An espresso machine needs a frame round its drip tray, to hide the gap between the tray and the base and close the front below the cups. Measure from the machine's front face (y = 0), its centre line and the worktop. The base's floor has its top at z = 12, with two 4.5 mm holes at x = ±65, y = 23. Its front strip ends at z = 28.5. Its sides stand at x = ±99 and carry rails for the tray from y = 6.5 to y = 129, with tops at z = 36.5 and inner edges at x = ±85. Behind the rails the sides end at z = 28.5. Tray and grate are 194 mm wide, reach z = 62.5 and slide out forwards. At y = 132 stands an upright panel with M4 threads at x = ±80, z = 49, shared with a 1 mm splash guard in front. Stay within x = ±105. Coffee and water drip on it; 4,000 are needed a year.

The tray must slide out through the front, so this is a frame open at the top and at the front, fixed low down and at the back. I fold it from 1 mm steel, laser cut and powder coated black; 4,000 a year doesn't call for a press tool.

The sides stand at x = ±103.5, which leaves 3.5 mm to the base. Their top edges fold inward to x = ±97.6, 0.6 mm clear of the grate on each side. The front starts 1 mm above the base's strip and folds back into a lip between the rails. Its top is at 35.8 mm, 0.7 mm under the rails, so the tray runs on the rails and doesn't scrape the paint.

Behind the lip a leg goes down to the base's floor and takes two clinch nuts, so the screws come from below, out of sight. At the rear, two returns lie against the upright panel. The splash guard's screws pass through them and hold all three.

CAD program (OpenSCAD, mm):

```openscad
// Tray surround.

$fn = 96;

SHEET = 1;  // thickness of this part and the panels
PLATE = 2;  // thickness of the base
FOOT_H = 10;
FLOOR = FOOT_H + PLATE;
RAIL = 36.5;
RAIL_X = 85;
RECESS = 132;  // face of the upright panel
SURROUND_X = 103.5;
SURROUND_Z = 29.5;
TRAY_X = 96.7;
GRATE_TOP = 62.5;
CLEAR = 4.5;
CLINCH = 5.4;

INNER = SHEET;  // bend radii
OUTER = 2 * SHEET;
SURROUND_SCREWS = [[-65, 23], [65, 23]];
GUARD_SCREWS = [[-80, 49], [80, 49]];

top = GRATE_TOP - SHEET / 2;
lip = RAIL - 0.7;
tray = TRAY_X + 0.9;

// Points of a quarter bend about centre c, from angle a to angle b.
function bend(c, r, a, b, steps = 24) =
    [for (i = [0:steps]) let (t = a + (b - a) * i / steps) c + r * [cos(t), sin(t)]];

// Box centred across the machine.
module block(width, y0, y1, z0, z1) {
    translate([-width / 2, y0, z0]) cube([width, y1 - y0, z1 - z0]);
}

// Rectangle centred across the machine, with rounded corners.
module rounded(width, y0, y1, r) {
    offset(r = r)
        translate([-width / 2 + r, y0 + r])
            square([width - 2 * r, y1 - y0 - 2 * r]);
}

// Extrudes a side view, drawn in y and z, to half_width each way.
module across(half_width) {
    rotate([90, 0, 90])
        linear_extrude(2 * half_width, center = true) children();
}

// upright walls, open in the middle of the back
module walls() {
    translate([0, 0, SURROUND_Z])
        linear_extrude(top - 2 - SURROUND_Z)
            difference() {
                rounded(2 * SURROUND_X, 0, RECESS, OUTER);
                rounded(2 * (SURROUND_X - SHEET), SHEET, RECESS - SHEET, INNER);
                translate([-72, RECESS - 2]) square([2 * 72, 3]);
            }
}

// flanges along the sides of the tray
module flange() {
    centre = [SURROUND_X - OUTER, top - OUTER];
    translate([0, RECESS - 3, 0])
        rotate([90, 0, 0])
            linear_extrude(RECESS - 6)
                polygon(concat(
                    [[SURROUND_X, RAIL]],
                    bend(centre, OUTER, 0, 90),
                    [[tray, top], [tray, top - SHEET]],
                    bend(centre, INNER, 90, 0),
                    [[SURROUND_X - SHEET, RAIL]]
                ));
}

// lip between the rails
module rail_lip() {
    centre = [OUTER, lip - OUTER];
    across(RAIL_X - 0.7)
        polygon(concat(
            [[0, SURROUND_Z]],
            bend(centre, OUTER, 180, 90),
            [[12.5, lip], [12.5, lip - SHEET]],
            bend(centre, INNER, 90, 180),
            [[SHEET, SURROUND_Z]]
        ));
}

// leg, screwed to the base
module leg() {
    upper = [12.5, lip - OUTER];
    lower = [13.5 + OUTER, FLOOR + OUTER];
    across(76)
        polygon(concat(
            [[10, lip]],
            bend(upper, OUTER, 90, 0),
            bend(lower, INNER, 180, 270),
            [[31, FLOOR + SHEET], [31, FLOOR]],
            bend(lower, OUTER, 270, 180),
            bend(upper, INNER, 0, 90),
            [[10, lip - SHEET]]
        ));
}

difference() {
    union() {
        // front, cut out for the tray and the rails
        difference() {
            union() {
                walls();
                for (side = [0, 1]) mirror([side, 0, 0]) flange();
                block(2 * (SURROUND_X - 2), 0, SHEET, RAIL, top);
            }
            block(2 * tray, -1, 2, lip, top + 1);
            block(2 * (RAIL_X + 0.3), -1, 2, lip - OUTER, top + 1);
        }
        rail_lip();
        leg();
    }

    // screw holes in the back, clinch nut holes in the foot
    for (p = GUARD_SCREWS)
        translate([p.x, RECESS + 1, p.y])
            rotate([90, 0, 0]) cylinder(h = 3, d = CLEAR);
    for (p = SURROUND_SCREWS)
        translate([p.x, p.y, FLOOR - 1])
            cylinder(h = SHEET + 2, d = CLINCH);
}
```
